Job: the shaft on which a gauge's gear sector swings about 28° between two plates.

All heights are from the back of the rear plate. The rear plate fills 0 to 1 mm and the front plate 6 to 7, each with a reamed 2.5 mm hole. The sector is 1 mm sheet with a reamed 4 mm hole. Its back must sit at 3 mm, square to the shaft, and it may never come loose. Directly behind the sector a slider 1.5 mm thick moves along it, guided on the shaft by a slot 5.2 mm wide.

Link and gear teeth both act on the sector itself, so the shaft carries only side load: about 15 N at overload, far less in use. The pivots are oiled. Friction spoils the reading. One per gauge, 2,000 a year.

The sector has to be fixed for good on a thin shaft, so I choose C260 brass, which is ductile enough to swage and runs well in steel plates. It is turned from bar.

The pivots are 2.45 mm, for 0.05 mm of play, and reach 0.2 mm past both plates. At 15 N over two 1 mm plates they bear 15 / (2 × 2.45) = 3 MPa.

Behind the sector the body is 5 mm across. Its shoulder squares the sector at 3 mm, and it fits the slider's slot with 0.2 mm of play. The sector sits on a 3.95 mm seat, and a ring of metal is swaged over it to a 4.75 mm head, 0.3 mm high. In front the shaft goes on at 3.2 mm. Body and front shoulder each stop 0.1 mm short of their plate, so the arbor can't bind.

The part in CadQuery (millimetres):

```python
"""Sector arbor. The back of the rear plate is at z = 6, not 0."""

import cadquery as cq

PLATE_T = 1
REAR_Z = 6
FRONT_Z = 12
SECTOR_Z = 9
END_PLAY = 0.1
PIVOT_D = 2.5
PLAY = 0.05
SECTOR_SEAT = 4
COLUMN_D = 5
RIVET_H = 0.3
RIVET_LAP = 0.8


def rod(d, z0, z1):
    return cq.Workplane("XY", origin=(0, 0, z0)).circle(d / 2).extrude(z1 - z0)


def rivet_end(d, z, way, blank, core=0):
    """An upset head on a tenon, or the plain length that it is made from."""
    head = d + RIVET_LAP
    length = RIVET_H * (head**2 - core**2) / (d**2 - core**2) if blank else RIVET_H
    return rod(d if blank else head, z, z + way * length)


blank = False

arbor = (
    rod(PIVOT_D - PLAY, REAR_Z - 0.2, FRONT_Z + PLATE_T + 0.2)
    .union(rod(COLUMN_D, REAR_Z + PLATE_T + END_PLAY, SECTOR_Z))
    .union(rod(SECTOR_SEAT - PLAY, SECTOR_Z, SECTOR_Z + PLATE_T))
    .union(rod(3.2, SECTOR_Z, FRONT_Z - END_PLAY))
    .union(rivet_end(SECTOR_SEAT - PLAY, SECTOR_Z + PLATE_T, 1, blank, 3.2))
)

result = arbor
```
